- Cools two motor speed controllers inside a drone's wing, through a cover in the wing's underside.
- The controllers are 56 × 30 × 12 mm each. They lie side by side, 1 mm apart, with their long sides across the airflow, and are bonded to the inner face.
- Heat: about 23 W each during a minute's hover, with little air; far less in cruise.
- The cover has an 81 × 54 mm window, the 54 along the airflow. Its inner seat lies 5 mm inside the wing's skin.
- Everything comes out with the cover through a 105 × 65 mm opening. Screw bosses 9 mm across stand in its corners, at ±49 and ±29 mm from the centre.
- Nothing may stand more than 8 mm out of the wing.
- Rain and sun outside. 300 a year.

Hover is the hard case: 46 W for 60 s is 2.8 kJ, with little air to carry it off. The sink therefore has to store heat. Its 27 cm³ of aluminium, 74 g, warms by about 42 K even if no air moves.

I mill it from 6061 plate, because 300 a year would not repay a die, and anodise it black against the weather.

The base is 86 × 62 × 3 mm. It backs both controllers fully, overlaps the cover's window for bonding, and passes between the corner bosses.

Two rows of twelve fins, one row behind each controller, fill 79 × 52 mm and so enter the window with 1 mm all round. They run along the airflow. Each is 2 mm thick and 10 mm high, which puts the tips 5 mm outside the skin. The 5 mm gaps let a stout cutter reach the floor.

The part in CadQuery (millimetres):

```python
"""Wing heat sink, drawn fins up: z points out of the wing, from the fins' foot on the cover's seat, 5 inside the skin; y runs along the airflow."""

import cadquery as cq

WING_SINK_SIZE = (86, 62)
SINK_BASE = 3
WING_FINS = 12
FIN = 2
FIN_GAP = 5
FIN_LENGTH = 52
FIN_HEIGHT = 10


size = WING_SINK_SIZE
fins = WING_FINS
rows = 2

pitch = (FIN_LENGTH + FIN_GAP) / rows
sink = cq.Workplane("XY").rect(*size).extrude(-SINK_BASE).edges("|Z").fillet(4)
sink = sink.union(
    cq.Workplane("XY")
    .rarray(FIN + FIN_GAP, pitch, fins, rows)
    .rect(FIN, pitch - FIN_GAP)
    .extrude(FIN_HEIGHT)
)

result = sink
```
